On top of a valve's switch box a coloured indicator tells people which way the valve stands. It turns with a shaft inside a fixed black mask. Heights in mm above the box's cover.
- Mask: inside a ball shape of 29.9 radius, centred 3.7 below the cover's top. It has two opposite windows, each 80 degrees wide at the foot, starting at 4. They widen upward, with 1.5 degrees of draft on their sides.
- In one position colour must fill both windows; a quarter turn later none may show.
- Shaft: 9.9 across with two flats 8 apart, from 9 to 22. Its last 5.6 narrows to a wedge 1.5 wide.
- The cover, with mask and indicator in it, is lifted off for wiring. The indicator must find its place on the shaft again without being seen.
- Load: only its own friction. Indoors, 0 to 50 °C, 3,000 a year.

Colour that fills a window in one position and hides in the next means two wings with gaps between them. At its foot each wing spans 94 degrees: 7 more than the window at each edge, and 3 less than the mask's wall when it hides behind it. So a small error in the shaft's angle doesn't show there. Higher up, draft widens the window and narrows the wing, and with gaps of 90 degrees between the wings a slit of about 0.1 would stay open near the crown. Gaps of 86 give each wing 2 more at each edge, which is 0.4 there. So the wing reaches about 0.3 past the window's edge, which just covers its play of 1.3 degrees on the shaft.

The wings are parts of a ball-shaped shell, 29.3 in radius and 1.6 thick, which leaves 0.6 to the mask. They start 2 above the cover, below the windows' lower edge.

A round hub, 14.6 across, hangs from the crown down to 6. Its socket has two flats, 8.1 apart where they hold the shaft, so it fits the shaft only in line or half a turn round, and both look the same.

The valve may make its quarter turn with the cover off, so the hub must take the shaft at any angle. The wedge alone would turn it into line only from within about 48 degrees. Further out the wedge's tip, which is still 9.9 long, would stand on the ends of the flats. So their lower ends are ramps at 45 degrees, from 9.5 up to 15.7, both climbing the same way round, and the tip slides along them into line.

The loose indicator drops on to the cover and can lie 1.3 off centre. A cone 10.8 wide would catch the shaft only up to 0.4 off. The one at the hub's mouth is 12.8 wide and catches it up to 1.4 off. It leads into a round bore of 10.4 below the ramps.

A flat tip 1.5 wide could stand on the ramps' crests in about 17 of every 180 degrees. I've asked the shaft's designer for a rounded tip 0.5 wide, with the wedge's slopes as they are, which makes the wedge about 6.5 long. That tip can hardly stand there. If it does, the cover stays about 12 too high, and must be lifted and set down again. I'd try this on a printed hub first.

I mould it in black ABS and paint only the shell's outside red, with the gaps masked. In red throughout, the hub, 14.6 wide, and the wings' insides would show through the open windows when the wings are hidden. The shell and the hub both open downward, with draft in the socket.

The part in CadQuery (millimetres):

```python
"""Beacon. Two wings, which stand in the mask's windows in one position and behind its walls a quarter turn later."""

from math import cos, radians, sin, tan
import cadquery as cq

COVER_H = 16
GLASS_R = 33.7
GLASS_SINK = 3.7
SHAFT_D = 10
SHAFT_AF = 8
SHAFT_FLATS_Z = 25
SHAFT_TOP = 38


def polar(r, angle):
    return r * cos(radians(angle)), r * sin(radians(angle))


def bulb(r):
    """A sphere about the centre of the mask's ball shape."""
    return cq.Workplane("XY", origin=(0, 0, -GLASS_SINK)).sphere(r)


def sectors(body, angle, z0, middles):
    """Feature: windows of a beacon shell."""
    for m in middles:
        points = [polar(r, m + a) for r, a in ((11, -angle / 2), (50, -angle / 2), (50, angle / 2), (11, angle / 2))]
        outline = cq.Sketch().polygon(points + points[:1]).vertices().fillet(1)
        window = cq.Workplane("XY", origin=(0, 0, z0)).placeSketch(outline).extrude(GLASS_R - z0, taper=-1.5)
        body = body.cut(window)
    return body


BEACON_ROOM = GLASS_R - 6
BEACON_RIM = 2

above_rim = cq.Workplane("XY", origin=(0, 0, BEACON_RIM)).box(
    3 * GLASS_R, 3 * GLASS_R, GLASS_R, centered=(True, True, False)
)
# Black ABS, with only the shell's outside painted red
p = bulb(BEACON_ROOM + 1.6).cut(bulb(BEACON_ROOM)).intersect(above_rim)
p = sectors(p, 86, 0, (90, 270))

flats_z = SHAFT_FLATS_Z - COVER_H
hub_z = flats_z - 3
boss_top = BEACON_ROOM - GLASS_SINK + 0.3
boss = cq.Workplane("XY", origin=(0, 0, boss_top)).circle((SHAFT_D + 4.6) / 2).extrude(hub_z - boss_top, taper=0.6)

# The socket widens towards its mouth
bore_top = SHAFT_TOP - COVER_H
bore_h = bore_top - hub_z
widening = 2 * bore_h * tan(radians(0.6))
bore = cq.Workplane("XY", origin=(0, 0, hub_z)).circle((SHAFT_D + 0.1 + widening) / 2).extrude(bore_h, taper=0.6)

# Its two flats end below in ramps at 45 degrees, which climb the same way round and turn the hub into line
ramp_z = flats_z + 3.6
flat = (
    cq.Workplane("YZ", origin=(SHAFT_AF / 2, 0, 0))
    .polyline([(-8, ramp_z - 8), (8, ramp_z + 8), (8, 30), (-8, 30)])
    .close()
    .extrude(4)
    .rotate((SHAFT_AF / 2, 0, bore_top), (SHAFT_AF / 2, 1, bore_top), -0.6)
)
bore = bore.cut(flat).cut(flat.rotate((0, 0, 0), (0, 0, 1), 180))

lead_in = cq.Workplane("XY", origin=(0, 0, hub_z)).circle((SHAFT_D + 2.8) / 2).extrude(3, taper=30)

result = p.union(boss).cut(bore).cut(lead_in)
```
